We need 800,000 folding propeller blades a year for a beginner's quadcopter. Two of them make a propeller that turns anticlockwise, seen from above, and each drone has two such propellers. A blade swings on a 3 mm boss, 6.3 mm from the rotor's axis, between two faces 2.6 mm apart, and spin alone must throw it out straight. A block on the hub, whose face is 2.4 mm from the rotor's axis and 6.8 mm wide, is there to end its swing at about 100° each way. The drone's body comes within 63 mm of the rotor's axis. A propeller should lift 0.32 N at 7,500 rpm and up to 0.6 N at 10,300 rpm, and its blades will strike grass, walls and fingers.

Strikes decide the material: PA6 bends where a stiffer plastic would snap, and it moulds the twisted shape in one shot.

The blade reaches 52.7 mm from its pivot, so the tips run at 59 mm radius and stay about 4 mm from the body. It is widest near the root, 15.8 mm, and narrows to about 7 at the tip. Pitch falls from 21° to 12°, because the inner part moves more slowly through the same downwash. Thickness goes from 1.4 to 0.8 mm, and the edges keep about 0.55 mm, so that they fill and aren't sharp.

The root is a disc 6.8 mm across and 2.4 thick with a 3.2 mm hole. That leaves 0.2 mm of play both ways, so the blade swings freely. At full speed about 0.7 g at 27 mm radius pulls with 0.0007 x 0.027 x 1,079² = 22 N. Over the (6.8 - 3.2) x 2.4 mm beside the hole, that is 2.5 MPa.

The model, in FreeCAD:

```python
"""CCW blade."""

import math
import FreeCAD as App
import Part
from FreeCAD import Vector

PIVOT_D = 3
ROOT_D = 6.8
ROOT_T = 2.4
BLADE = [(4.6, 3.4, -3.4, 0, 2.4, 2.4, 0), (7, 4.7, -6.4, 12, 1.8, 1.1, 0), (9.5, 5.7, -8.9, 19, 1.5, 0.65, 0.05),
         (12, 6.0, -9.8, 21, 1.4, 0.55, 0.1), (26, 5.2, -8.1, 18.5, 1.1, 0.55, 0.5), (40, 4.3, -6.0, 15, 0.9, 0.55, 1.1),
         (54, 3.3, -3.9, 12, 0.8, 0.55, 1.8)]
BLADE_WIDEST = 3  # the row at which the shank becomes the blade
BLADE_L, TIP_R = 52.7, 2.4


def tan(angle):
    return math.tan(math.radians(angle))


def hole(at, d, z0, z1):
    return Part.makeCylinder(d / 2, z1 - z0, Vector(*at, z0))


def lead_in(at, d, z, way, size=0.3):
    """A chamfer at the mouth of a hole that runs from z in the direction `way`."""
    length = size + 0.1
    return Part.makeCone(d / 2 + size, d / 2 + size - length, length, Vector(*at, z), Vector(0, 0, way))


def mean_line(row, share):
    """A point (y, z) of a blade's cambered mean line: share 0 at the leading edge, 1 at the trailing edge."""
    _, lead, trail, pitch, _, _, rise = row
    y = lead + (trail - lead) * share
    return y, rise + y * tan(pitch) + (lead - trail) * pitch / 500 * 4 * share * (1 - share)


def blade_section(row):
    thick, land = row[4:6]
    shares, swell = (0, 0.15, 0.4, 0.7, 1), (0, 0.75, 1, 0.68, 0)

    def face(way):
        points = []
        for share, k in zip(shares, swell):
            y, z = mean_line(row, share)
            points.append(Vector(row[0], y, z + way * (land + (thick - land) * k) / 2))
        return points

    upper, lower = face(1), face(-1)[::-1]
    top, bottom = Part.BSplineCurve(), Part.BSplineCurve()
    top.interpolate(upper)
    bottom.interpolate(lower)
    return Part.Wire([
        top.toShape(),
        Part.LineSegment(upper[-1], lower[0]).toShape(),
        bottom.toShape(),
        Part.LineSegment(lower[-1], upper[0]).toShape(),
    ])


def blade_loft(rows):
    # solid, not ruled, not closed, degree up to 8
    return Part.makeLoft([blade_section(row) for row in rows], True, False, False, 8)


def make_ccw_blade():
    """Origin in the middle of the pivot; it turns anticlockwise, seen from above."""
    start, (_, lead, trail, *_) = BLADE[0][0], BLADE[-1]
    blade = blade_loft(BLADE[:BLADE_WIDEST + 1]).fuse(blade_loft(BLADE[BLADE_WIDEST:]))

    # the rounded tip
    corners = [Vector(30, -8.6, -5), Vector(BLADE_L, trail - 0.35, -5), Vector(BLADE_L, lead + 0.2, -5), Vector(30, 6, -5)]
    inside = Part.Face(Part.makePolygon(corners + corners[:1])).extrude(Vector(0, 0, 12))
    inside = inside.makeFillet(TIP_R, [e for e in inside.Edges
                                       if e.BoundBox.ZLength > 11 and e.CenterOfMass.x > BLADE_L - 0.1])
    tip_l = 2 * TIP_R - 0.4
    tip = Part.makeBox(tip_l, 20, 12, Vector(BLADE_L - tip_l / 2, (lead + trail) / 2 - 10, -5))
    blade = blade.cut(tip.cut(inside))

    root = Part.makeCylinder(ROOT_D / 2, ROOT_T, Vector(0, 0, -ROOT_T / 2))
    neck = Part.makeBox(start, ROOT_D, ROOT_T, Vector(0, -ROOT_D / 2, -ROOT_T / 2))
    blade = blade.multiFuse([root, neck]).removeSplitter()
    blade = blade.cut(hole((0, 0), PIVOT_D + 0.2, -ROOT_T, ROOT_T))
    return blade.cut(lead_in((0, 0), PIVOT_D + 0.2, -ROOT_T / 2, 1))


result = make_ccw_blade()
Part.show(result)
```
